- Core of a lens head, 5,000 a year. Datum: its seat on a shim; millimetres forward, angles from the index.
- Behind: sleeve bore 31.2, keyed by an M1.6 screw head at -5.5, 0°. Rear cell: 28.15 pilot, collar at -9, M28x0.5 from -4.5.
- Twelve iris blades, pins 1.2 x 1.4 long on 13 radius from 0°, needing 0.7 height; light opening 21.4.
- Drive ring 33.95, 2.2 to 12.5, kept by a 1 mm wire ring 35.2 outside. Its 2.6 screw at 10 sweeps 0° to 84°.
- Outer barrel: bore 37, to 6.6, three M2 points at 2.2.
- Two hand rings, bores 39: 7.5 to 13.8 and 16 to 23.5. Their 3 mm stop heads, on 21.4 radius between them, halt at 134° and 226°.
- Click strip 3.4 x 0.5, same radius, ±45°, facing the front ring.
- Front tube: M37x0.5, 37.15 pilot, seat at 23.5.
- 0.3 N m; no glare.

Everything optical is centred here, so the housing is one piece of aluminium 6061-T6, turned and anodised black. Its bores and outside seats are held to H7 and h7, with 0.05 mm taken off the shafts.

A 1.5 mm ledge with a 21.4 mm opening carries twelve 1.3 mm pivot holes. The chamber above it is 0.7 mm high and ends at the drive ring's shoulder. A groove in the bore takes the wire ring.

The drive screw needs a way through the wall, so a 14 mm disc cutter mills a slot 3 mm high along the 84° arc. Between the hand rings stands a flange, 48 mm across and 2 mm thick. A gap milled in it stops both screw heads at its ends; 0.3 N m is 14 N along the arc, but the gap's round ends meet a head aslant and press on it with 19 N. A shallow recess in the flange holds the click strip.

The housing's tubular wall is thinnest, 0.9 mm, round the front tube's pilot bore.

The model, in CadQuery:

```python
"""Iris housing. Its origin is in the rear face, 9 mm behind the seat on the shim.

Names in _Z are heights in the whole lens, where that seat is at 64.5.
"""

from math import acos, asin, cos, degrees, dist, radians, sin
import cadquery as cq

PLAY = 0.05  # off the shafts, spigots and glasses inside the lens
EDGE = 0.3
FINE_CORE = 0.54
RELIEF = 0.9
OVERRUN = 0.5  # room behind the front tube's pilot, so that only its seat stops it
SCREW = 1.6
HEAD = 3
HEAD_KEY_Z = 59
MOVING_TOP_Z = 71.1
MOVING_SCREW_Z = 66.7
MOVING_SEAT = 36.4
SEAT_W = 2.5
TAIL_Z, SHOULDER_Z, HUB_D, HOUSING_D, HOUSING_TOP_Z = 55.5, 64.5, 37, 39, 88
PILOT_Z, HEAD_PILOT, CELL_PILOT = 60, 31.2, 28.2  # plain seats that centre the head and the rear cell
FRONT_PILOT_Z, FRONT_PILOT = 85.5, 37.2  # centres the front tube
RIB_Z, RIB_TOP_Z, RIB_D, GAP_W = 78.3, 80.3, 48, 5  # the flange between the two iris rings
LEDGE_Z, OPENING, CHAMBER, CELL_THREAD, FRONT_THREAD = 66, 21.4, 32.6, 28, 37
SLOT_H, SLOT_CUTTER = 3, 14
BLADES = 12
BLADE_R = 13
PIN_HOLE = 1.3
DRIVE_Z = 66.7
DRIVE_D = 34
WIRE = 1
C_RING_D = 35.2
C_RING_Z = 77.4
COUPLING_Z = 74.5
COUPLING_ANGLE = 0
F_STOPS = (0, 29, 48, 64, 74.5, 84)  # turn from f/4 to f/5.6, 8, 11, 16 and 22
IRIS_TURN = F_STOPS[-1]
STOP_R, IRIS_STOP_ANGLE, DETENT_ANGLE = 21.4, 134, 42
PRESET_STOP_ANGLE = IRIS_STOP_ANGLE + IRIS_TURN + 2 * degrees(asin(HEAD / 2 / STOP_R))
CLICK_T = 0.5
CLICK_SEAT_W = 3.6
CLICK_MARGIN = 3
FRONT_Z = 80.5


def polar(r, angle):
    return r * cos(radians(angle)), r * sin(radians(angle))


def turned(base, outside, bore):
    """The half section of a ring from steps (d, up to z), rear to front, with its square edges broken."""
    sides = []
    for steps in (outside, bore):
        corners, z = [], 0
        for d, top in steps:
            corners += [(d / 2, z), (d / 2, top - base)]
            z = top - base
        sides.append(corners)
    loop, contour = sides[0] + sides[1][::-1], []
    for a, (r, z), b in zip([loop[-1], *loop], loop, [*loop[1:], loop[0]]):
        before, after = dist(a, (r, z)), dist(b, (r, z))
        u, v = ((r - a[0]) / before, (z - a[1]) / before), ((b[0] - r) / after, (b[1] - z) / after)
        edge = min(EDGE, int(min(before, after) * 5.1) / 20) if u[0] * v[1] - u[1] * v[0] > 0.99999 else 0
        contour.append((r - edge * u[0], z - edge * u[1]))
        if edge:
            contour.append((r + edge * v[0], z + edge * v[1]))
    return contour


HOUSING = turned(
    TAIL_Z, [(HEAD_PILOT - PLAY, SHOULDER_Z), (HUB_D - PLAY, MOVING_TOP_Z), (HOUSING_D - PLAY, RIB_Z), (RIB_D, RIB_TOP_Z),
             (HOUSING_D - PLAY, HOUSING_TOP_Z)],
    [(CELL_PILOT, PILOT_Z), (CELL_THREAD - FINE_CORE, SHOULDER_Z), (OPENING, LEDGE_Z), (CHAMBER, DRIVE_Z),
     (DRIVE_D, FRONT_Z - 1.6), (FRONT_THREAD - FINE_CORE, FRONT_PILOT_Z - OVERRUN), (FRONT_PILOT, HOUSING_TOP_Z)])
# inside grooves and threads: d, z, end
RECESSES = [(C_RING_D, C_RING_Z - WIRE / 2 - PLAY, C_RING_Z + WIRE / 2 + PLAY),
            (CELL_THREAD, PILOT_Z, SHOULDER_Z - RELIEF),
            (FRONT_THREAD, FRONT_Z - 0.6, FRONT_PILOT_Z - OVERRUN)]
PIVOTS = [polar(BLADE_R, k * 360 / BLADES) for k in range(BLADES)]
GAP_R = (HOUSING_D + GAP_W) / 2 + 0.1
INSET = degrees(acos((GAP_R**2 + STOP_R**2 - ((GAP_W - HEAD) / 2) ** 2) / (2 * GAP_R * STOP_R)))
RIB_GAP = (GAP_R, IRIS_STOP_ANGLE + INSET, PRESET_STOP_ANGLE - IRIS_STOP_ANGLE - 2 * INSET)
CLICK_ARC = (STOP_R, DETENT_ANGLE - IRIS_TURN - CLICK_MARGIN, IRIS_TURN + 2 * CLICK_MARGIN)
COUPLING_SLOT = ((DRIVE_D + SLOT_CUTTER) / 2 - 0.5, COUPLING_ANGLE, IRIS_TURN)


def arc_cut(arc, width, z, height):
    """What a cutter of that width takes along an arc about the axis."""
    r, start, turn = arc
    middle, end = start + turn / 2, start + turn
    inner, outer = r - width / 2, r + width / 2
    (x0, y0), (dx0, dy0) = polar(r, start), polar(width / 2, start - 90)
    (x1, y1), (dx1, dy1) = polar(r, end), polar(width / 2, end + 90)
    return (
        cq.Workplane("XY", origin=(0, 0, z))
        .moveTo(*polar(inner, start))
        .threePointArc(polar(inner, middle), polar(inner, end))
        .threePointArc((x1 + dx1, y1 + dy1), polar(outer, end))
        .threePointArc(polar(outer, middle), polar(outer, start))
        .threePointArc((x0 + dx0, y0 + dy0), polar(inner, start))
        .close()
        .extrude(height)
    )


housing = cq.Workplane("XZ").polyline(HOUSING).close().revolve(360, (0, 0), (0, 1))

seat = (
    cq.Workplane("XY", origin=(0, 0, MOVING_SCREW_Z - SEAT_W / 2 - TAIL_Z))
    .circle(HUB_D / 2)
    .circle(MOVING_SEAT / 2)
    .extrude(SEAT_W)
)
housing = housing.cut(seat)
for d, z, end in RECESSES:
    housing = housing.cut(cq.Workplane("XY", origin=(0, 0, z - TAIL_Z)).circle(d / 2).extrude(end - z))

pins = cq.Workplane("XY", origin=(0, 0, LEDGE_Z - TAIL_Z)).pushPoints(PIVOTS).circle(PIN_HOLE / 2).extrude(-2)
key = cq.Workplane("YZ", origin=(HEAD_PILOT / 2, 0, HEAD_KEY_Z - TAIL_Z)).circle(SCREW / 2).extrude(-3)

housing = (
    housing
    .cut(arc_cut(COUPLING_SLOT, SLOT_CUTTER, COUPLING_Z - SLOT_H / 2 - TAIL_Z, SLOT_H))
    .cut(arc_cut(RIB_GAP, GAP_W, RIB_Z - TAIL_Z, RIB_TOP_Z - RIB_Z))
    .cut(pins)
    .cut(arc_cut(CLICK_ARC, CLICK_SEAT_W, RIB_TOP_Z - CLICK_T - TAIL_Z, CLICK_T))
    .cut(key)
)

result = housing
```
